The two arms of a serving robot hang from this cross member on top of its column, and 200 are built a year. The datum is the middle of the column's top face, 80 mm wide and 40 mm deep, with M8 threads 20 mm to each side and an open slot 8.2 mm wide down the middle of each narrow side. Each arm has a 5 mm steel plate whose inner face is 167.5 mm out. Its four 6.6 mm holes lie on 26 mm along the robot by 18 mm in height, with two 6 mm locating holes 28 mm apart along the robot; both patterns centre 15 mm above the datum. Two 16 mm neck posts with M6 threads stand 50 mm to each side, 30 mm above the datum. The member passes body openings 44 mm deep, from 18 mm below to 32 mm above the datum, which cables share. A guest leaning on the loaded tray puts up to 289 N and 105 N m of twist on one end, and 109 N m on the column joint.

Twist is the main load, and a solid bar resists it well while giving room for threads in its ends. A 40 x 30 mm bar of 6061 flat stock, sawn to 335 mm, sees 13 MPa in torsion from 105 N m. A tube would need welded end plates.

The 40 mm depth matches the column. The 30 mm height leaves 18 mm below the bar for cables in the body openings.

Two M8 screws clamp it down. The 109 N m acts over 20 mm from screw line to column edge and adds 2.7 kN to each. Two 8 mm dowel holes, 72 mm apart, place dowels in the column's side slots and square the beam.

Each end has four M6 threads, 14 mm deep, and two 4 mm seats, 8 mm deep, for stepped locating pins. The pins set the arm's angle while the screws go in. Vertical 6.6 mm holes take the neck posts' screws from below.

CAD program (CadQuery, mm):

```python
"""Shoulder beam. The origin is the middle of the bar, 15 mm above the datum; x runs across the robot and z up."""

import cadquery as cq

SIDES = (1, -1)  # left, right
CLEAR = {3: 3.4, 4: 4.5, 5: 5.5, 6: 6.6, 8: 9}  # ISO 273 medium clearance holes
ARM_X = 170
COLUMN_D = 40
SLOT_X = 20
LOCATOR_SHANK = (4, 6)
BEAM_H = 30
BEAM_BOLTS = (26, 18)
BEAM_TAP = 14
BEAM_LOCATORS, BEAM_SEAT = 28, 8  # pitch and depth of the pair of locating pins that levels each arm
SLOT_DOWELS, SLOT_DOWEL_D = 72, 8  # two ISO 2338 dowels square the beam in the column's side slots
CORE_T = 5
BEAM_X = ARM_X - CORE_T / 2
NECK_X = 50


def grid(x, y):
    return [(sx * x, sy * y) for sx in SIDES for sy in SIDES]


def blind_hole(d, depth, drill, beyond):
    """A tapped or reamed hole that goes down from z = 0, with its drill's hole and point beyond it."""
    core, floor = drill / 2, -depth - beyond
    return (
        cq.Workplane("XZ")
        .polyline([(0, 0), (0, floor - 0.6 * core), (core, floor), (core, -depth), (d / 2, -depth), (d / 2, 0)])
        .close()
        .revolve(360, (0, 0), (0, 1))
        .val()
    )


def tapped_hole(d, pitch, depth):
    return blind_hole(d, depth, round(d - pitch + 0.01, 1), 3 * pitch)


thread, seat = tapped_hole(6, 1, BEAM_TAP), blind_hole(LOCATOR_SHANK[0], BEAM_SEAT, LOCATOR_SHANK[0] - 0.3, 0.5)
beam = cq.Workplane("XY").box(2 * BEAM_X, COLUMN_D, BEAM_H)
for d, pitch in ((CLEAR[8], 2 * SLOT_X), (SLOT_DOWEL_D, SLOT_DOWELS), (CLEAR[6], 2 * NECK_X)):
    beam = beam.faces(">Z").workplane(origin=(0, 0, 0)).rarray(pitch, 1, 2, 1).hole(d)
for end in (">X", "<X"):
    beam = (
        beam.faces(end)
        .workplane(origin=(0, 0, 0))
        .pushPoints(grid(BEAM_BOLTS[0] / 2, BEAM_BOLTS[1] / 2))
        .cutEach(lambda loc: thread.moved(loc), True)
    )
    beam = (
        beam.faces(end)
        .workplane(origin=(0, 0, 0))
        .pushPoints([(s * BEAM_LOCATORS / 2, 0) for s in SIDES])
        .cutEach(lambda loc: seat.moved(loc), True)
    )

result = beam
```
